Joins a robot's gripper to the camera ring on the tool face. Heights h from the ring's top face.

- Ring, 75 across: recess 31.5 x 4 deep; a 6 mm dowel stands 5.5 high at radius 25, 270°.
- Through the ring: four M6 x 30 on a 50 circle at 45° and every 90°. The tool's threads start at h -19 and are 8 deep.
- Gripper base, 75 across, bears at h 12.5 with a register 68.96 across and 1.6 high. Four M4 come down at (±12, ±28), reaching 6.5 below h 12.5. A 4 mm dowel at (28, 0) clocks it.
- The gripper's motor lead comes down the middle. Its cable leaves at 180°, h 7, in a glued sleeve 7 across.
- Load: 2.5 kg held at h 219, so 5.4 Nm, plus knocks.
- 8,000 a year.

The gripper base would cover the M6 heads, so two sets of screws are needed: this piece goes on first, then the gripper on top. Its height follows from that. The M6 seats lie at h 4.6, which leaves 30 - 19 - 4.6 = 6.4 mm of thread in the tool, and the heads end below h 12.5.

All centring faces are round, so it is turned from heavy 6061 tube, then drilled. A 3 mm spigot of 31.46 mm centres it below. A recess of 69 mm, 1.5 mm deep, centres the gripper above; the base bears on its floor, not on the rim.

The M4 threads are 8 mm deep and stand clear of the M6 counterbores by about 4 mm. The 6 mm dowel slides in; the 4 mm one is pressed in. A 26 mm bore passes the motor lead, which turns out through the radial hole.

The model, in FreeCAD:

```python
"""Coupling. z runs up from the tool face; the ring's top face lies at z = 19, so h = z - 19."""

import math
import FreeCAD as App
import Part
from FreeCAD import Vector

LEAD = 0.5  # lead-in chamfer
PILOT = 0.02  # play a side on a centring spigot
DOWEL_FIT = 0.02
PITCH = {3: 0.5, 4: 0.7, 5: 0.8, 6: 1, 8: 1.25}
CORE = {3: 2.5, 4: 3.3, 5: 4.2, 6: 5, 8: 6.8}
CLEAR = {3: 3.4, 4: 4.5, 5: 5.5, 6: 6.6, 8: 9}
SPOT = {3: 6, 4: 7.6, 6: 11, 8: 14}
POINT = 118
TOOL_R = 37.5
RECESS_R = 15.75
TOOL_CIRCLE = 25
TOOL_ANGLES = (45, 135, 225, 315)
TOOL_DOWEL = 6
TOOL_DOWEL_DEPTH = 7
FRONT = 90
RING_TOP = 19
COUPLING_TOP = 33
SLEEVE_Z = 26
SLEEVE_D = 7
BASE_SCREWS = [(sx * 12, sy * 28) for sx in (-1, 1) for sy in (-1, 1)]
COUPLING_SEAT = 23.6
COUPLING_FLOOR = 31.5
CENTRE_BORE = 13
BASE_PIN = (28, 0)
PIN_DEPTH = {2: 4.5, 3: 5.5, 4: 7.5}
M4_THREAD = 8


def polar(r, angle):
    return r * math.cos(math.radians(angle)), r * math.sin(math.radians(angle))


def chamfered(corners):
    """The points of an outline whose corners (r, z, size) are chamfered."""
    points = []
    for before, here, after in zip(corners[-1:] + corners[:-1], corners, corners[1:] + corners[:1]):
        for other in (before, after) if len(here) > 2 else ():
            share = here[2] / math.dist(here[:2], other[:2])
            points.append(tuple(a + (b - a) * share for a, b in zip(here[:2], other[:2])))
        if len(here) == 2:
            points.append(here)
    return points


def section(corners):
    """Half the section of a round piece, from corners (r, z)."""
    points = [Vector(r, 0, z) for r, z in chamfered(corners)]
    return Part.Face(Part.makePolygon(points + points[:1]))


def turned(corners):
    return section(corners).revolve(Vector(0, 0, 0), Vector(0, 0, 1), 360)


def drilled(d, depth):
    """A blind hole along -z, with the drill's point."""
    return turned([(0, 0), (d / 2, 0), (d / 2, -depth), (0, -depth - d / 2 / math.tan(math.radians(POINT / 2)))])


def drill_depth(d, thread):
    return round(thread + 2.5 * PITCH[d], 1)


def tapped(d, thread):
    """A blind thread along -z, with the core hole under it."""
    r, depth = CORE[d] / 2, drill_depth(d, thread)
    return turned([(0, 0), (d / 2, 0), (d / 2, -thread), (r, -thread), (r, -depth), (0, -depth - r / math.tan(math.radians(POINT / 2)))])


def counterbored(d, seat, through, top):
    """The hole for a cap screw whose head bears at seat; the head lies toward top."""
    return turned([(0, through), (CLEAR[d] / 2, through), (CLEAR[d] / 2, seat), (SPOT[d] / 2, seat), (SPOT[d] / 2, top), (0, top)])


def around(r, angles, z=0, flip=False):
    """Places on a circle; flipped ones look down."""
    return [App.Placement(Vector(*polar(r, a), z), App.Rotation(Vector(1, 0, 0), 180 * flip)) for a in angles]


def pin_grip(d):
    """A blind hole along -z in which a dowel is tight."""
    return drilled(d - DOWEL_FIT, PIN_DEPTH[d])


def coupling_profile():
    return [(CENTRE_BORE, RING_TOP - 3, LEAD), (RECESS_R - PILOT, RING_TOP - 3, LEAD), (RECESS_R - PILOT, RING_TOP), (TOOL_R, RING_TOP, LEAD), (TOOL_R, COUPLING_TOP, LEAD),
            (TOOL_R - 3, COUPLING_TOP, 0.3), (TOOL_R - 3, COUPLING_FLOOR), (CENTRE_BORE, COUPLING_FLOOR, LEAD)]


part = turned(coupling_profile())

screw = counterbored(6, COUPLING_SEAT, RING_TOP - 1, COUPLING_TOP)
holes = [screw.transformed(place.toMatrix()) for place in around(TOOL_CIRCLE, TOOL_ANGLES)]

thread = tapped(4, M4_THREAD)
holes += [thread.translated(Vector(x, y, COUPLING_FLOOR)) for x, y in BASE_SCREWS]

holes.append(Part.makeCylinder(SLEEVE_D / 2, TOOL_R + 1, Vector(0, 0, SLEEVE_Z), Vector(-1, 0, 0)))

dowel_place = around(TOOL_CIRCLE, [-FRONT], RING_TOP, True)[0]
holes.append(drilled(TOOL_DOWEL + PILOT, TOOL_DOWEL_DEPTH).transformed(dowel_place.toMatrix()))
holes.append(pin_grip(4).translated(Vector(*BASE_PIN, COUPLING_FLOOR)))

result = part.cut(holes)
Part.show(result)
```
